The carriage of an overhead handling arm is a welded frame of steel tubes, 150 high. Near each corner an end tube meets an inner side tube at a right angle. This part braces that angle diagonally, to stop the frame from racking when the arm turns or is towed from one side.

- Datum: the inside corner where the two tubes' faces meet.
- Its centre line meets the end tube 75 mm from the corner.
- It runs at 30° to the side tube.
- Other tubes bound the space: one 120 mm from the side tube's face, one 215 mm from the end tube's face.
- Worst sideways force at a corner: 1.1 kN.
- The frame is painted and works indoors.
- 80 a year.

If the brace takes all the sideways force, it carries 1.1 / sin 30° = 2.2 kN. In a 50 × 50 × 3 square tube that is about 4 MPa, so the section is chosen for stiffness and for easy welding to flat faces.

The length follows from the corner: 75 / sin 30° = 150 mm along the centre line. Two saw cuts, 30° and 60° off square, let both ends lie flat on their tubes. The longer foot covers 100 mm of the side tube and still ends 35 mm short of the next tube.

S355 hollow section matches the frame's steel. Since welding shuts both ends, a 5 mm hole at mid-length lets the hot air out. One piece serves all four corners, turned over where needed.

CAD program (CadQuery, mm):

```python
"""Corner strut. The origin is where its centre line meets the end tube, 75 from the corner; x runs along that line to the side tube."""

import math
import cadquery as cq

TUBE_W = 50
VENT_D = 5
INNER_Y = 230
STRUT_W = 50
STRUT_WALL = 3
STRUT_R = 6
STRUT_ANGLE = 30
STRUT_Y = 330


def tan(degrees):
    return math.tan(math.radians(degrees))


def bar(w, radius, length):
    """Square bar along X with rounded corners, long enough to be mitred."""
    return (
        cq.Workplane("YZ", origin=(-STRUT_W, 0, 0))
        .rect(w, w)
        .extrude(length + 2 * STRUT_W)
        .edges("|X")
        .fillet(radius)
    )


STRUT_L = (STRUT_Y - INNER_Y - TUBE_W / 2) / math.sin(math.radians(STRUT_ANGLE))

# Hollow section along X; start and end are its mitres.
start, end = -STRUT_ANGLE, 90 - STRUT_ANGLE
edge = STRUT_W / 2 + 1
mitres = (
    cq.Workplane("XY")
    .polyline(
        [(y * tan(start), y) for y in (edge, -edge)]
        + [(STRUT_L + y * tan(end), y) for y in (-edge, edge)]
    )
    .close()
    .extrude(STRUT_W, both=True)
)
strut = (
    bar(STRUT_W, STRUT_R, STRUT_L)
    .cut(bar(STRUT_W - 2 * STRUT_WALL, STRUT_R - STRUT_WALL, STRUT_L))
    .intersect(mitres)
)

# Lets the air out of a tube that is welded shut
vent = (
    cq.Workplane("XZ", origin=(STRUT_L / 2, STRUT_W / 2, 0))
    .circle(VENT_D / 2)
    .extrude(STRUT_WALL + 2)
)

result = strut.cut(vent)
```
